- Four of these carry and guide a sliding bumper frame on a warehouse robot; 1,200 are needed yearly.
- Datum: top of the floor plate, which is mild steel, 10 mm thick, with a 12.3 mm hole at each post. The chassis is welded and then painted.
- The bumper frame is 4 mm sheet. Its underside must ride at 45 mm. Its slots are 13.5 mm wide and 18 mm long, and it must slide 6 mm fore and aft without lifting off.
- At two of the posts a return spring of 1.2 mm wire hooks on at 71.5 mm and pulls with 20 to 27 N.
- A collision can put 310 N on one post, sideways, at the frame's height.
- Dust is likely; there is no lubrication.

One stepped pin can locate, carry, guide and retain the frame, so I turn it from bar. It is welded into the floor, which rules out leaded free-cutting steel; S235 it is.

An 8 mm spigot of 12 mm diameter drops into the floor's hole. Above it a 20 mm shoulder rises to 45 mm and carries the frame. At its foot 310 N × 47 mm gives 19 MPa.

The neck is 12 mm, so an 18 mm slot leaves exactly the 6 mm slide. A groove at 52.2 mm takes a size 9 E-clip over a 2.5 mm washer. That leaves 0.7 mm of play above the frame, enough for paint and dust. The groove itself has no room for paint: it is 1.15 mm wide for a 1.1 mm clip, and a coat of 0.06 mm on each flank narrows it to 1.03 mm. The clip wouldn't go in, so I have the groove masked: a turn of 5 mm tape goes round the neck over it after welding, and comes off once the chassis is painted. The steel stays bare there and may rust lightly, but the frame slides below it.

A second groove, 2 mm wide and 9 mm in diameter, keeps the spring's hook at 71.5 mm. Only two posts use it, but all four are alike, so none can be welded in the wrong place.

The model, in CadQuery:

```python
"""Guide post. On the floor plate at z = 0: spigot, shoulder for the carrier, clip groove, groove for the spring's hook."""

import cadquery as cq

GROUND = 25
FLOOR_T = 10
FLOOR = GROUND + FLOOR_T
SPRING_RISE = 22.5
CARRIER_Z = 80
CARRIER_T = 4
POST_NECK = 12
POST_GROOVE = 9
POST_TOP = 115
BUMPER_SPRING_Z = CARRIER_Z + CARRIER_T + SPRING_RISE


def half_section(*points):
    """The half section (r, z) of a round piece."""
    return cq.Workplane("XZ").polyline(points).close()


WASHERS = {6: (12, 6.4, 1.6), 12: (24, 13, 2.5), 20: (37, 21, 3)}  # ISO 7089
POST_CLIP_Z = CARRIER_Z + CARRIER_T + WASHERS[12][2] + 0.7  # the clip groove is masked before the chassis is painted

r, seat, clip, hook, top = POST_NECK / 2, *(z - FLOOR for z in (CARRIER_Z, POST_CLIP_Z, BUMPER_SPRING_Z, POST_TOP))

result = half_section(
    (0, -8), (r - 0.5, -8), (r, -7.5), (r, 0), (10, 0), (10, seat), (r, seat), (r, clip), (4.5, clip), (4.5, clip + 1.15), (r, clip + 1.15),
    (r, hook - 1), (POST_GROOVE / 2, hook - 1), (POST_GROOVE / 2, hook + 1), (r, hook + 1), (r, top - 1), (r - 1, top), (0, top),
).revolve(360, (0, 0, 0), (0, 1, 0))
```
